Each track of the robot runs on five pairs of wheels, and each pair needs one fixed axle. That makes 20 axles a year.

Measured from the track's mid-plane, two frame plates stand with their inner faces at 38 mm and their outer faces at 43 mm on each side. Their holes are 20.3 mm. Outside each plate sits a wheel on two ball bearings of 20 mm bore. The stack of inner rings and spacers runs from the plate's outer face to 98.2 mm, and the wheel's middle is at 77 mm. An M8 × 20 screw with a 5 mm washer must clamp each stack.

The axle at one end lies in slots, and a screw pushes against its middle to tension the belt. Belt tension and full drive together put up to 1.6 kN on each of its wheels. All five axles should be the same part. They live in mud and water.

The load settles the diameter. At the step just inside the plate, 1.6 kN acts on a 39 mm lever: 62 N m on a 20 mm journal is about 80 MPa, comfortable for C45. The journal therefore keeps the bearings' own 20 mm bore all the way.

Between the plates the axle is 30 mm thick and 76 mm long. Its two shoulders space the plates, and its middle gives the tension screw a solid place to push. Each end screw pulls the bearing stack and the plate against the shoulder, so no circlips or grooves weaken the journal.

The axle ends 97.5 mm from the middle, 0.7 mm short of the stack, so that the washer clamps the rings and not the axle. The M8 holes are 24 mm deep and stop well outside the loaded step. Both journals are turned from bright bar, and the axle is zinc plated against the wet.

CAD program (OpenSCAD, mm):

```openscad
// Axle.

$fn = 96;

LEAD_IN = 0.5;
WHEEL_W = 50;
WHEEL_X = 52;
WHEEL_BEARING = [20, 47, 14];
AXLE_D = 30;
FRAME_GAP = 76;

journal = WHEEL_BEARING[0] / 2 - 0.015;
half = FRAME_GAP / 2;
end = WHEEL_X + WHEEL_W - 4.5;
eps = 0.01;

// A turned piece, centred on the origin, with both rims chamfered.
module turned(r, h, chamfer) {
    rotate_extrude()
        polygon([
            [0, -h / 2],
            [r - chamfer, -h / 2],
            [r, -h / 2 + chamfer],
            [r, h / 2 - chamfer],
            [r - chamfer, h / 2],
            [0, h / 2]
        ]);
}

module axle() {
    difference() {
        union() {
            turned(journal, 2 * end, 1);
            turned(AXLE_D / 2, 2 * half, LEAD_IN);
        }
        for (side = [0, 1])
            mirror([0, 0, side])
                translate([0, 0, end - 24])
                    cylinder(h = 24 + eps, d = 8);
    }
}

axle();
```
